Each drive of a prosthetic hand has a worm that runs on a worm wheel. The wheel's bronze rim sits on this part, which must hold it in use and let it slip when the finger is knocked. Six in a hand make 720 a year.

- Slip at 4 N m; never below 3.3 N m, which a hooked finger has to hold.
- Rim: 9.5 mm bore, 4 mm wide. It gives about 70 MPa of pressure for 0.03 mm of interference; friction with molybdenum paste is about 0.1.
- Pivot: a 3 mm pin on the axis.
- A 2 mm steel pin, 3.7 mm off the axis and parallel to it, keeps this part from turning.
- Room: a 4.1 mm wide slot.
- It must still work after many slips, packed in grease.

The hub is its own overload clutch, so its outside diameter is the size that matters. An interference of 0.03 mm gives 70 MPa, and the slip torque is 0.1 x 70 x 3.14 / 2 x 9.5² x 4 = 4,000 N mm.

An error of 0.005 mm shifts that by a sixth, or 0.7 N m, which is the whole margin down to 3.3 N m. Each hub is therefore ground to its own rim, at 9.53 mm nominal. One edge is relieved so that the rim starts straight.

Size alone doesn't settle the slip: with a friction of 0.08 instead of 0.1, 4 N m becomes 3.2 N m, which is too little. With 0.12 it becomes 4.8 N m, and the finger is knocked harder than it should be before the rim lets go. Each hub is therefore also turned in its rim with a torque wrench before it is built in. One that slips below 3.6 N m gives way to a larger one, and one that still holds at 4.4 N m to a smaller one.

At slip, the 2 mm pin carries 4 / 0.0037 = 1,080 N, or 135 MPa on 4 mm of width. This calls for steel, and 42CrMo4 also wears slowly under the bronze.

A closed hole for that pin would leave a skin of 0.05 mm under the rim. I open it outward as a 2.03 mm notch instead, which leaves 1.2 mm of metal toward the pivot's bore. The notch with its rounded edges costs about 8% of the gripping face and the relieved edge another 5%, so at 9.53 mm the hub would slip at 4 x 0.92 x 0.95 = 3.5 N m. The grinding has to make that up: 4 N m takes 0.034 mm of interference, or 0.004 mm more than drawn.

The hub is turned and reamed, notched, then ground. The notch meets the ground face at 78°, and two edges as sharp as that would scrape bronze and paste off the rim at every slip. Both are therefore rounded by 0.1 mm after the grinding.

The model, in FreeCAD:

```python
"""Wheel hub. The overload release. Each is ground to its rim and pressed in with molybdenum paste, so that the rim slips at 4 N m;
the digit then gives way."""

import math
import FreeCAD as App
import Part
from FreeCAD import Vector

WHEEL_WIDTH = 4
RIM_BORE, RIM_GRIP = 9.5, 0.03  # the wheel's bronze rim on its hub
PIN_D = 3
SMALL_PIN_D = 2
ANCHOR_R = 3.7
NOTCH_EDGE = 0.1  # rounds the notch's edges after grinding, so that they don't scrape the rim
RUN = 0.03


def polar(r, degrees):
    return r * math.cos(math.radians(degrees)), r * math.sin(math.radians(degrees))


def turned(profile):
    """Revolves a profile (r, z) about z."""
    points = [Vector(r, 0, z) for r, z in profile]
    face = Part.Face(Part.makePolygon(points + points[:1]))
    return face.revolve(Vector(0, 0, 0), Vector(0, 0, 1), 360)


WHEEL_HUB = [((PIN_D + RUN) / 2, -WHEEL_WIDTH / 2), (RIM_BORE / 2 - 0.1, -WHEEL_WIDTH / 2), ((RIM_BORE + RIM_GRIP) / 2, 0.2 - WHEEL_WIDTH / 2), ((RIM_BORE + RIM_GRIP) / 2, WHEEL_WIDTH / 2), ((PIN_D + RUN) / 2, WHEEL_WIDTH / 2)]

NOTCH_HALF = (SMALL_PIN_D + RUN) / 2
ROUND_Y = NOTCH_HALF + NOTCH_EDGE
ROUND_R = (RIM_BORE + RIM_GRIP) / 2 - NOTCH_EDGE + 0.002  # 0.002 further out, so that the rounds cross the ground face cleanly
ROUND_X = math.sqrt(ROUND_R ** 2 - ROUND_Y ** 2)
ROUND_ANGLE = math.degrees(math.atan2(ROUND_Y, ROUND_X))

# The notch, anticlockwise from the top of its round end; beyond the rounds it opens outwards, clear of the hub
top = Vector(ANCHOR_R, NOTCH_HALF, -3)
inner = Vector(ANCHOR_R - NOTCH_HALF, 0, -3)
bottom = Vector(ANCHOR_R, -NOTCH_HALF, -3)
low_start = Vector(ROUND_X, -NOTCH_HALF, -3)
low_mid = Vector(ROUND_X + NOTCH_EDGE, -ROUND_Y, -3)
low_end = Vector(*polar(ROUND_R + NOTCH_EDGE, -ROUND_ANGLE), -3)
low_out = Vector(*polar(RIM_BORE, -ROUND_ANGLE), -3)
high_out = Vector(*polar(RIM_BORE, ROUND_ANGLE), -3)
high_start = Vector(*polar(ROUND_R + NOTCH_EDGE, ROUND_ANGLE), -3)
high_mid = Vector(ROUND_X + NOTCH_EDGE, ROUND_Y, -3)
high_end = Vector(ROUND_X, NOTCH_HALF, -3)

notch = Part.Wire([
    Part.Arc(top, inner, bottom).toShape(),
    Part.LineSegment(bottom, low_start).toShape(),
    Part.Arc(low_start, low_mid, low_end).toShape(),
    Part.LineSegment(low_end, low_out).toShape(),
    Part.LineSegment(low_out, high_out).toShape(),
    Part.LineSegment(high_out, high_start).toShape(),
    Part.Arc(high_start, high_mid, high_end).toShape(),
    Part.LineSegment(high_end, top).toShape(),
])

result = turned(WHEEL_HUB).cut(Part.Face(notch).extrude(Vector(0, 0, 6)))
Part.show(result)
```
